Each servo motor carries its rating on one side and a warning on the opposite side. This is the blank for both.

- The body's side is flat for 37.6 mm along the shaft and at least 37 mm across, between fluted corners.
- The side leans by 0.5°. It lies 29.9 mm from the shaft's axis at its rear edge and comes closer toward the front. Nothing may stand more than 30 mm from the axis, because motors are mounted side by side.
- The surface is moulded thermoset, which can reach about 90 °C, with oil mist and wiping.
- It must stay on for the motor's life, with no corner that lifts.
- 200,000 a year.

Thickness is the tight point. Near the rear of the label the body already lies 29.85 mm from the axis, so only 0.15 mm is left. A polyester label of 0.1 mm fits, half of it film and at most half adhesive, where a metal plate with rivets would not.

PET withstands the heat, oil and wiping. It comes self-adhesive on a roll and is cut with a steel-rule die, which is cheap for a plain outline. The adhesive must be a permanent acrylic, rated for 100 °C and for oil, because a rubber-based one softens at 90 °C and lets the corners lift.

The label is 27 mm along the shaft and 24 mm across. On the flat side this leaves about 5 mm at each end and 6.5 mm at each edge, so a slightly crooked label still stays off the flutes. The corners are rounded to 1 mm, because a sharp corner is where a label starts to peel.

CAD program (FreeCAD, mm):

```python
"""Label."""

import FreeCAD as App
import Part
from FreeCAD import Vector

LABEL_L = 27
LABEL_W = 24
LABEL_T = 0.1
LABEL_R = 1

label = Part.makeBox(LABEL_L, LABEL_W, LABEL_T, Vector(-LABEL_L / 2, -LABEL_W / 2, 0))
corners = [
    e for e in label.Edges
    if abs(e.Vertexes[0].Z - e.Vertexes[1].Z) > LABEL_T / 2
]
label = label.makeFillet(LABEL_R, corners)

result = label
Part.show(result)
```
